Three printed plastic blocks join the two aluminium halves of a robot's mast. Each block has a tab on either side that lies against the mast, and we need the piece behind the tab that the clamping screws pull on.

The tab is 6 mm thick and at least 36 mm wide. Two M5 screws come through the mast and through 5.5 mm holes in the tab, 20 mm apart on a level line. Their ends stand 5.1 mm out of the tab's back. From the screws' line there are 8 mm up to the tab's edge and 8 mm down to the floor of its groove. Behind the tab 8 mm are free as far as 16 mm either side of the middle; beyond that, limit switches stand 3.6 mm behind one of the tabs. The groove will be cut to suit.

Each screw is tightened to 2 kN. The plastic creeps, so keep the pressure on it near 10 MPa. Nobody can get a spanner in there. Indoors, dry. Six a year.

Two screws at 2 kN pull 4 kN through plastic that should see about 10 MPa, so some 400 mm² must bear on the tab. A loose M5 nut has about 32 mm² outside the 5.5 mm hole and would press at 63 MPa. One plate for both screws solves this and can't turn, so it needs no spanner.

It is 30 × 15.9 mm, which fits the 16 mm between groove floor and tab edge. Its ends stay 1 mm clear of the limit switches. Less the two holes it bears on 429 mm², at 9.3 MPa. The thickness is 5 mm: that gives the M5 threads one diameter of engagement and uses the whole 5.1 mm of screw that stands out.

Bright mild steel S235 flat bar, 16 × 5 mm, is sawn to length, then drilled and tapped in a jig, with the threads 10 mm either side of the middle. The model is 15.875 mm high, but metric bar comes 16 mm wide; bright bar runs no wider than that, so it still fits. Zinc plating keeps it from rusting where nobody will look. Six pieces justify nothing more than a saw and a drill.

The model, in CadQuery:

```python
"""Nut plate."""

import cadquery as cq

CELL = 20
SLOT_NEAR = CELL / 2
NUT_PLATE = (30, 15.875, 5)


def make_nut_plate():
    """Flat bar with two M5 threads, which spreads the screws' pull over a tab. It is drawn lying flat: the face at z = 0 bears on the tab, and Y runs up the tab."""
    long, high, thick = NUT_PLATE
    return (
        cq.Workplane("XY")
        .rect(long, high)
        .pushPoints([(SLOT_NEAR, 0), (-SLOT_NEAR, 0)])
        .circle(5 / 2)
        .extrude(-thick)
    )


result = make_nut_plate()
```
